The brake and encoder of an electric rod cylinder need a closed, washable housing behind a 64 mm square bearing block. From the joint face, the block's 54 mm spigot, with an O-ring, enters 18 mm. Brake, encoder bracket, plugs and leads then fit within a 51.5 mm circle up to 83 mm, and the 36 mm encoder ends at 89 mm. The block offers four M5 threads, 27 and 14.5 mm from the centre lines in quarter turns, and a 3 mm dowel 17 mm to one side and 27.5 mm up. On top, 69 mm back and 16 mm to the dowel's side, stands a 26 mm connector flange with four M2.5 screws on a 20 mm square; its 10 × 4 mm plug must pass inside. An M6 × 0.75 vent, 10 mm across flats and 4 mm high, must not stand out. A thousand are made yearly.

The cover is a deep cup, and at this volume sawn 6061-T6 bar, bored and milled, avoids a casting tool. It is 96 mm long with a 4 mm floor, which leaves 3 mm behind the encoder.

The main bore is 52 mm, so the side walls are 6 mm and hold blind M2.5 threads. Four M5 screws run forward through the walls from open notches 9 mm deep, which drain. The 52 mm bore stops at 84 mm, 3 mm short of the notch floors, and goes on at 40 mm round the encoder alone; this leaves about 3 mm beside the notches too.

The quarter-turn screw pattern keeps the top free on the connector's side. A 13 mm hole passes the plug, whose diagonal is 10.8 mm. The vent sits on the underside in a well 16 mm wide and 4.5 mm deep, so its cap lies 0.5 mm below the surface.

The part in CadQuery (millimetres):

```python
"""Rear cover.

Built from the joint face at z = 0 to the rear, with y up; -x is the near side, where dowel and connector lie.
X_COVER, the first numbers of BREATHER_AT and FEEDBACK_AT, and the x that from_top names count along the cylinder from its front face.
"""

import cadquery as cq

COARSE = {2.5: 0.45, 3: 0.5, 5: 0.8}  # ISO metric pitches
SPIGOT_ROOM = 1  # beyond the end of a spigot
M2_5 = 2.5
M5_CLEAR = 5.5
FRAME, FRAME_R = 64, 4
HEAD_L, TUBE_L, BLOCK_L, COVER_L = 27, 361, 30, 96
X_TUBE = HEAD_L
X_BLOCK = X_TUBE + TUBE_L
X_COVER = X_BLOCK + BLOCK_L
SEAM = 0.3  # chamfer round head, block and cover
COVER_SPIGOT_D = 54
O_RING_LEAD = 1  # chamfer of a bore that an O-ring enters
DOWEL_SLIP = 3.2
DOWEL_HOLE = 7
COVER_DOWEL = (-17, 27.5)
BLOCK_SPIGOT_REAR = 18
NOTCH_W, NOTCH_DEPTH = 15, 9
COVER_SCREW = (-27, 14.5)  # the near one
COVER_BORE, COVER_DEPTH, RECESS_D, COVER_FLOOR = 52, 84, 40, 4
COVER_MOUTH = BLOCK_SPIGOT_REAR + SPIGOT_ROOM
BREATHER_AT, BREATHER_WELL, BREATHER_SUNK = (474, 14), 16, 4.5  # a membrane vent, sunk in the underside; also the port of the leak test
BREATHER_THREAD = 6
FEEDBACK_AT = (487, -16)
FLANGE_PITCH = 20
FEEDBACK_HOLE = 13
FLANGE_TAP = 4.5


def square(across, high=None):
    """The corners of a rectangle about the origin, counterclockwise."""
    return [(i * across / 2, j * (high or across) / 2) for i, j in ((1, 1), (-1, 1), (-1, -1), (1, -1))]


FLANGE_SCREWS = square(FLANGE_PITCH)
QUARTERS = (0, 90, 180, 270)


def half_section(*outline):
    """The outline (diameter, z) to revolve about z."""
    return cq.Workplane("XZ").polyline([(d / 2, z) for d, z in outline]).close()


def drilled(thread, depth):
    """How deep the tap drill goes for a thread of that depth."""
    return depth + 2 * COARSE[thread]


def tapped(thread, depth):
    """Sizes of a blind tapped hole: the thread at its major diameter, and the tap drill beyond it."""
    return dict(diameter=thread - COARSE[thread], cboreDiameter=thread, cboreDepth=depth, depth=drilled(thread, depth))


def from_top(at, start):
    """The workplane of a connector, on the top of the section that begins at x = start."""
    return cq.Workplane("ZX", origin=(at[1], FRAME / 2, at[0] - start))


def from_below(at, start):
    return cq.Workplane("XZ", origin=(at[1], -FRAME / 2, at[0] - start))


cover = (
    cq.Workplane("XY")
    .box(FRAME, FRAME, COVER_L, centered=(True, True, False))
    .edges("|Z").fillet(FRAME_R)
    .faces("<Z").edges().chamfer(SEAM)
)
cavity = half_section(
    (0, 0), (COVER_SPIGOT_D + O_RING_LEAD, 0), (COVER_SPIGOT_D, O_RING_LEAD), (COVER_SPIGOT_D, COVER_MOUTH), (COVER_BORE, COVER_MOUTH),
    (COVER_BORE, COVER_DEPTH), (RECESS_D, COVER_DEPTH), (RECESS_D, COVER_L - COVER_FLOOR), (0, COVER_L - COVER_FLOOR),
).revolve(360, (0, 0), (0, 1))
cover = cover.cut(cavity)

notch = (  # an open notch for each screw's head
    cq.Workplane("XY", origin=(0, 0, COVER_L))
    .center(COVER_SCREW[0] - NOTCH_W / 2, COVER_SCREW[1])
    .slot2D(2 * NOTCH_W, NOTCH_W)
    .extrude(-NOTCH_DEPTH)
)
screw_hole = cq.Workplane("XY").center(*COVER_SCREW).circle(M5_CLEAR / 2).extrude(COVER_L)
screw_room = notch.union(screw_hole)
for angle in QUARTERS:
    cover = cover.cut(screw_room.rotate((0, 0, 0), (0, 0, 1), angle))

cover = (
    cover
    .copyWorkplane(from_top(FEEDBACK_AT, X_COVER))
    .hole(FEEDBACK_HOLE, FRAME / 3)
    .copyWorkplane(from_top(FEEDBACK_AT, X_COVER))
    .pushPoints(FLANGE_SCREWS)
    .cboreHole(**tapped(M2_5, FLANGE_TAP))
    .copyWorkplane(cq.Workplane("XY"))
    .pushPoints([COVER_DOWEL])
    .circle(DOWEL_SLIP / 2)
    .cutBlind(DOWEL_HOLE)
    .copyWorkplane(from_below(BREATHER_AT, X_COVER))
    .pushPoints([(0, 0)])
    .cboreHole(BREATHER_THREAD, BREATHER_WELL, BREATHER_SUNK, FRAME / 4)
)

result = cover
```
